- Joins the tops of two hollow uprights and carries the covers, camera and stop button of a head.
- Datum: the uprights' top ends, midway between them; heights run along the uprights.
- Uprights: chambers 20 mm wide and 46 mm deep, inner faces at x ±218. M6 screws come through the inner walls 22 and 72 mm below the top.
- At height 102, M4 screws from behind hold parts at x ±12, ±62 and ±100. Longer screws must pass through to the front cover at x ±138, and at x ±223, height 20.
- Front and rear parts seat 20 mm apart, centred on the uprights' screw line.
- An inner cover lies below: faces at x ±215.5 and height 87, corner radius 52.5 mm.
- Load: a 150 N slap at mid-span.
- 3,000 a year.

One bar can run up from one upright, across and down into the other, so the head needs no joints of its own. I use 10 x 20 mm flat bar in 6063. The 20 mm are the distance between the seats, and the 10 mm fit the chambers and give the M6 threads their length.

The legs reach 90 mm into the uprights, past both screws. The corners are bent to 62 mm on the centreline. The inside radius of 57 mm clears the inner cover, and the outer skin stretches by 5 / 62 = 8%. The bar is therefore bent in temper T4, solution-treated but still soft, and aged to T6 afterwards.

A slap of 150 N on the 446 mm span gives at most 16.7 N·m. On a modulus of 333 mm³ that is 50 MPa.

All holes are drilled after bending, in one jig, so that the covers line up: six M4 threads, four M6 threads and four 4.5 mm clearance holes.

The model, in build123d:

```python
"""Arch core. x runs across, y up along the uprights and z forward from their front faces; the brief's datum, their top ends, lies at y = 1165."""

from build123d import *

SIDES = (1, -1)  # right and left, as seen from the front
CLEAR = {3: 3.4, 4: 4.5, 5: 5.5, 6: 6.6}  # clearance holes, ISO 273 medium
LOOP_IN = 213
HIGH_SEAM = 1165
HOOP = dict(t=10, deep=20, n=-28, v=1267, r=62, grip=90)  # aluminium core of the arch
FACE_SCREWS = [(s * x, v) for s in SIDES for x, v in ((138, HOOP["v"]), (223, 1185))]
NAPE_SCREWS = [(s * 100, HOOP["v"]) for s in SIDES]
CROWN_WEB = dict(x=62, t=1.8)  # two webs hang from the crown to the arch's core


def both_sides(half):
    """The whole of an outline whose right half is given."""
    return half + [(-p[0], *p[1:]) for p in reversed(half)]


HOOP_BACK = HOOP["n"] - HOOP["deep"] / 2
UPRIGHT = dict(inner=5, wall=2.5, chamber=20, box_n=-51)  # section
CHAMBER_X = LOOP_IN + UPRIGHT["inner"]
HOOP_SCREWS = [(HIGH_SEAM - v, HOOP["n"]) for v in (22, 72)]
HOOP_X = CHAMBER_X + HOOP["t"] / 2
SKY = dict(drop=32, screws=12, width=44, holes=17)  # ceiling camera; of these, only the x of its bracket's screws is used here


def hoop_holes():
    """(at, along, thread or None, length): threads for the uprights, crown, camera and head back; clearance for the head front."""
    h = HOOP
    legs = [((s * CHAMBER_X, v, n), (s, 0, 0), 6, h["t"]) for s in SIDES for v, n in HOOP_SCREWS]
    threads = NAPE_SCREWS + [(s * x, h["v"]) for s in SIDES for x in (CROWN_WEB["x"], SKY["screws"])]
    return legs + [((x, v, HOOP_BACK), (0, 0, 1), 4 if (x, v) in threads else None, h["deep"]) for x, v in threads + FACE_SCREWS]


h = HOOP
with BuildPart() as hoop:
    with BuildLine(Plane.XY.offset(h["n"])) as path:
        FilletPolyline(*both_sides([(HOOP_X, HIGH_SEAM - h["grip"]), (HOOP_X, h["v"])]), radius=h["r"])
    with BuildSketch(Plane((HOOP_X, HIGH_SEAM - h["grip"], h["n"]), (1, 0, 0), (0, 1, 0))):
        Rectangle(h["t"], h["deep"])
    sweep(path=path.line)
    for at, along, m, length in hoop_holes():
        with Locations(Plane(at, z_dir=-Vector(along))):
            Hole((m or CLEAR[4]) / 2, length + 1)

result = hoop.part
```
